- Front end of a closed 0.25 kW motor: it carries the rotor's front bearing and hangs the whole motor on a gearbox.
- Datum: the mounting face on the motor axis, positive into the motor.
- Gearbox side, IEC 71 B14: face 105 mm across, spigot 70 x 2.5 mm, four M6 bolts on 85 mm at 45°, reaching 8 mm in.
- Frame: end face at 29 mm, bore 110 mm, outside 115 mm; four M5 lug screws on 124 mm at 0/90°.
- Bearing 6202 (15 x 35 x 11 mm) from 9 to 20 mm; a spring pushes it toward the gearbox with 100 N.
- Shaft seal 15 x 25 x 5 mm, in front of the bearing.
- The winding head, 96 mm across, begins at 33 mm.
- Rotor: 17 N, 1.7 Nm, 0.3 mm air gap; whole unit 10 kg.
- IP55, dusty halls up to 40 °C. Yearly need: 20,000.

With an air gap of 0.3 mm, the bearing must sit true to the frame. The shield is die-cast in A380, and its 110 mm spigot and bearing seat are turned in one chucking. The spigot has 0.02 mm play a side. Drilling, tapping and paint follow.

- **Bearing seat:** bored 34.98 mm for a 35 mm ring, so the bearing is pressed in. A shoulder at 9 mm takes the spring's 100 N and fixes the rotor's position.
- **Seal bore:** 25 mm, open to the front, so the seal keeps water off the bearing.
- **M6 threads:** 13 mm deep, in bosses that leave 2.5 mm of metal behind them. Water cannot follow a bolt into the motor.
- **Shell:** hollow round the bearing hub, with a floor about 3 mm thick. Four ribs tie the hub to the bolt bosses, where the motor's weight passes to the gearbox.
- **Lugs:** 8 mm thick, with 5.5 mm holes for the M5 screws.

The part in FreeCAD (millimetres):

```python
"""Drive shield."""

import FreeCAD as App
import Part
from FreeCAD import Vector
from math import asin, cos, pi, radians, sin, sqrt, tan

STOCK = 0.5
DRAFT = 1.5
PLAY = 0.02
LEAD_IN = 0.6
LEAD_IN_ANGLE = 30
QUARTERS = (0, 90, 180, 270)
ORIGIN, AXIS = Vector(0, 0, 0), Vector(0, 0, 1)


def polar(r, angle):
    return r * cos(radians(angle)), r * sin(radians(angle))


def lead_in(r, mouth, way=1):
    """The cone that leads into a bore, as radius and length from its mouth inward; the bore opens toward way."""
    return [(r + LEAD_IN, mouth), (r, mouth - way * LEAD_IN / tan(radians(LEAD_IN_ANGLE)))]


B6202 = (15, 35, 11)
MOTOR_SEAT_R = (B6202[1] - 0.02) / 2
MOTOR_SEAL = (15, 25, 5)
HALF = 50
M6_DEPTH = 13
MOTOR_Y = 70
FLANGE_R = 52.5
REGISTER_R = 35
REGISTER_H = 2.5
FLANGE_BOLTS = [polar(42.5, a + 45) for a in QUARTERS]
B14_FACE = [(REGISTER_R - 0.4, -REGISTER_H), (REGISTER_R, 0.4 - REGISTER_H), (REGISTER_R, 0), (FLANGE_R - 0.3, 0), (FLANGE_R + 1.7, 2)]
FRAME_Y, FRAME_HALF, FRAME_R, STATOR_R = 155, 56, 57.5, 55
LUG_R = 62
LUG_TIP = 67
LUG_W = 13.5
LUG_L = 8
SHIELD_SCREWS = [polar(LUG_R, a) for a in QUARTERS]
SHIELD_L = FRAME_Y - FRAME_HALF - MOTOR_Y
SHIELD_SPIGOT = 3
FRONT_SEAT = 9
DRIVE_BORE = [*lead_in(MOTOR_SEAT_R, FRONT_SEAT + B6202[2]), (MOTOR_SEAT_R, FRONT_SEAT), (MOTOR_SEAL[1] / 2, FRONT_SEAT), *lead_in(MOTOR_SEAL[1] / 2, 0, -1)[::-1]]


def outline(corners):
    """A closed wire through (point, blend) corners."""
    ends, arcs = [], []
    for i, (point, blend) in enumerate(corners):
        if not blend:
            ends.append((point, point))
            arcs.append(None)
            continue
        back = (corners[i - 1][0] - point).normalize()
        ahead = (corners[(i + 1) % len(corners)][0] - point).normalize()
        half = back.getAngle(ahead) / 2
        start, end = point + back * (blend / tan(half)), point + ahead * (blend / tan(half))
        middle = point + (back + ahead).normalize() * (blend / sin(half) - blend)
        ends.append((start, end))
        arcs.append(Part.Arc(start, middle, end).toShape())
    edges = []
    for i, arc in enumerate(arcs):
        if arc:
            edges.append(arc)
        edges.append(Part.LineSegment(ends[i][1], ends[(i + 1) % len(ends)][0]).toShape())
    return Part.Wire(edges)


def turned(profile, closed=False):
    """Revolves (radius, length) or (radius, length, blend) points about z; an open profile is closed along the axis."""
    corners = [(Vector(p[0], 0, p[1]), p[2] if len(p) == 3 else 0) for p in profile]
    if not closed:
        corners += [(Vector(0, 0, profile[-1][1]), 0), (Vector(0, 0, profile[0][1]), 0)]
    return Part.Face(outline(corners)).revolve(ORIGIN, AXIS, 360)


def band(r0, r1, z0, z1):
    """A ring of square section: a collar, or, subtracted, a bore, face or groove."""
    return turned([(r0, z0), (r1, z0), (r1, z1), (r0, z1)], closed=True)


def drilled(z, points, d, depth):
    """Holes that go down from z."""
    return [Part.makeCylinder(d / 2, depth, Vector(x, y, z - depth)) for x, y in points]


def lug_outline(z, inset):
    """Two opposite lugs, as one rounded bar across the shield."""
    x, y = LUG_TIP - inset, LUG_W / 2 - inset
    return outline([(Vector(sx * x, sy * y, z), 3 - inset) for sx, sy in ((-1, -1), (1, -1), (1, 1), (-1, 1))])


def shield_ring(top, depth):
    """The rim of an end shield with its four lugs."""
    inset = depth * tan(radians(DRAFT))
    rim = Part.makeCone(FRAME_R - inset, FRAME_R, depth, Vector(0, 0, top - depth))
    lugs = Part.makeLoft([lug_outline(top - depth, inset), lug_outline(top, 0)], True, True)
    return rim.multiFuse([lugs, lugs.rotated(ORIGIN, AXIS, 90)]).removeSplitter()


def boss_outline(z, spread):
    """A bolt boss with its rib to the hub, along x."""
    centre, r, w = 42.5, 5.5 + spread, 1.25 + spread
    inner, outer_r = 19.5 - spread, 51.8 + spread
    neck = centre - sqrt(r**2 - w**2)
    outer = sqrt(outer_r**2 - r**2)
    middle = (asin(w / r) + pi / 2) / 2
    mx, my = centre - r * cos(middle), r * sin(middle)
    return Part.Wire([
        Part.LineSegment(Vector(inner, w, z), Vector(inner, -w, z)).toShape(),
        Part.LineSegment(Vector(inner, -w, z), Vector(neck, -w, z)).toShape(),
        Part.Arc(Vector(neck, -w, z), Vector(mx, -my, z), Vector(centre, -r, z)).toShape(),
        Part.LineSegment(Vector(centre, -r, z), Vector(outer, -r, z)).toShape(),
        Part.Arc(Vector(outer, -r, z), Vector(outer_r, 0, z), Vector(outer, r, z)).toShape(),
        Part.LineSegment(Vector(outer, r, z), Vector(centre, r, z)).toShape(),
        Part.Arc(Vector(centre, r, z), Vector(mx, my, z), Vector(neck, w, z)).toShape(),
        Part.LineSegment(Vector(neck, w, z), Vector(inner, w, z)).toShape(),
    ])


def cast_drive_shield():
    seat, end, hub_end = SHIELD_L + STOCK, SHIELD_L + SHIELD_SPIGOT, FRONT_SEAT + B6202[2]
    shield = shield_ring(seat, LUG_L + STOCK)
    shield = shield.fuse(turned([(REGISTER_R + 0.4, -REGISTER_H), (REGISTER_R + STOCK, -STOCK), (FLANGE_R + 0.3, -STOCK), (55.6, seat - LUG_L), (STATOR_R + STOCK, seat), (STATOR_R + 0.4, end)]))
    shield = shield.removeSplitter()
    # Cored from inside round the bearing hub, with bolt bosses and ribs
    shield = shield.cut(turned([(21.8, 3.2, 1.5), (49.7, 3.2, 1.5), (52.3, end), (21, end), (21, hub_end)], closed=True))
    shield = shield.cut(turned([(31.5, -REGISTER_H), (31, 0, 1), (11.9, 0), (12.2, FRONT_SEAT - 1.5), (14.3, FRONT_SEAT - 1.5, 0.8), (14.5, FRONT_SEAT + STOCK),
                                (16.7, FRONT_SEAT + STOCK, 0.8), (17.2, hub_end), (22, hub_end), (22, end)]))
    boss = Part.makeLoft([boss_outline(15.5 - 13, 13 * tan(radians(2))), boss_outline(15.5, 0)], True, True)
    shield = shield.multiFuse([boss.rotated(ORIGIN, AXIS, a + 45) for a in QUARTERS]).removeSplitter()
    return shield.cut([Part.makeCone(2.2, 2.2 - M6_DEPTH * tan(radians(2)), M6_DEPTH, Vector(x, y, -STOCK)) for x, y in FLANGE_BOLTS])


shield = cast_drive_shield()
shield = shield.cut(turned([*B14_FACE, (LUG_R, -5)], closed=True))
shield = shield.cut(band(STATOR_R - PLAY, MOTOR_Y, SHIELD_L, HALF))
shield = shield.cut(turned(DRIVE_BORE))
shield = shield.cut(drilled(M6_DEPTH, FLANGE_BOLTS, 6, M6_DEPTH))
shield = shield.cut(drilled(SHIELD_L, SHIELD_SCREWS, 5.5, LUG_L))

result = shield.removeSplitter()
Part.show(result)
```
